Seven of these make up the commutator of a small DC motor, so 35,000 are needed a year. Each one connects the brushes to two ends of the winding. Distances are from the front face of the plastic hub that is moulded round them, and radii from the shaft's axis.

- Finished track: 5 mm diameter, turned after moulding; brushes 1.6 mm wide run on it from 4.4 to 6.2 mm.
- Hub: floor from 0 to 2 mm; open dish behind it out to 5.7 mm radius; the core ends at 8 mm, tapering from 7 mm.
- Steel shaft inside the hub: 2.5 mm diameter, to be kept insulated.
- Wire ends: two of 0.1 mm, arriving radially at about 3.3 mm, to be soldered in the open dish.
- Current: up to 0.27 A at 12 V.
- Speed: up to 5,000 rpm. The segment must not lift from the hub.

At 35,000 a year a press tool pays, so each segment is blanked from 0.4 mm copper strip and then formed.

The blade is curved to the track, with 0.4 mm left between neighbours. It is formed to 2.54 mm radius, so 0.04 mm can be turned off to reach the 5 mm track.

Both ends are anchored in plastic. At the rear a claw bends inward by 0.55 mm and stays about 0.4 mm from the shaft. At the front a riser 1.2 mm wide runs outward inside the hub's floor, from 1.1 to 1.5 mm.

The riser then turns up into a tang, 4.8 to 5.2 mm from the axis. That leaves 0.5 mm to the dish's wall for soldering. A fork in the tang's end, 0.4 mm wide and 0.5 mm deep, holds both wires while they are soldered. The inside bends are 0.35 mm in radius.

The part in build123d (millimetres):

```python
"""Commutator segment. A curved blade with a claw at one end, and a riser with a forked tang at the other.
Drawn with its track turned, from z = 4 on; the press forms the whole blade to 2.54 mm radius."""

from build123d import *

BODY_D = 20  # only makes the cutting boxes reach right through
MAGNET_L = 23
MAGNET_AT = 5.5
MAGNET_END = MAGNET_AT + MAGNET_L
CUP_L = 26.5
CUP_END = MAGNET_AT + CUP_L
NECK_END = 37
COILS = 7
HUB_AT = MAGNET_END + 0.5
HUB_FLANGE_T = 0.8
HUB_SEAT_L = CUP_END - HUB_AT
HUB_L = HUB_SEAT_L + HUB_FLANGE_T
COMMUTATOR_D, SEGMENT_T, SEGMENT_GAP, SEGMENT_BEND_R = 5, 0.4, 0.4, 0.35
SKIM = 0.04
SKIM_FROM = 33
RISER_AT = 30.1
RISER_W = 1.2
TRACK_END = 35.5
CLAW = 0.55
TANG_R = 4.8
FORK_W = 0.4
FORK_DEPTH = 0.5
UP = (Align.CENTER, Align.CENTER, Align.MIN)
DOWN = (Align.CENTER, Align.CENTER, Align.MAX)


def segment_section(claw, tang):
    """The edge view of a segment as formed: claw, blade, riser, and the tang up to this height. z = 0 at the hub's front face."""
    half = SEGMENT_T / 2
    blade, riser, end, outer = COMMUTATOR_D / 2 + SKIM - half, RISER_AT + half - HUB_AT, TRACK_END - HUB_AT, TANG_R + half
    with BuildSketch(Plane.XZ) as sketch:
        with BuildLine():
            FilletPolyline((blade - claw, end + claw), (blade, end), (blade, riser), (outer, riser), (outer, tang), radius=SEGMENT_BEND_R + half)
        trace(line_width=SEGMENT_T)
    return sketch.sketch


track = COMMUTATOR_D

root, margin = RISER_AT + SEGMENT_T + SEGMENT_BEND_R - HUB_AT, TANG_R - COMMUTATOR_D / 2
with BuildPart() as part:
    revolve(Rot(0, 0, -180 / COILS) * segment_section(CLAW, HUB_L), Axis.Z, 360 / COILS)
    with PolarLocations(0, COILS, 180 / COILS):
        Box(BODY_D, SEGMENT_GAP, BODY_D, align=(Align.MIN, Align.CENTER, Align.MIN), mode=Mode.SUBTRACT)
    with GridLocations(0, RISER_W + TANG_R, 1, 2):
        Box(BODY_D, TANG_R, root, align=UP, mode=Mode.SUBTRACT)
        with Locations((TANG_R, 0)):
            Box(margin, TANG_R, HUB_L, align=UP, mode=Mode.SUBTRACT)
    with Locations((TANG_R, 0, HUB_L)):
        Box(margin, FORK_W, FORK_DEPTH, align=DOWN, mode=Mode.SUBTRACT)
    with BuildSketch(Plane.XY.offset(SKIM_FROM - HUB_AT)):
        Circle(track / 2 + 2 * SKIM)
        Circle(track / 2, mode=Mode.SUBTRACT)
    extrude(amount=NECK_END - SKIM_FROM, mode=Mode.SUBTRACT)

result = part.part
```
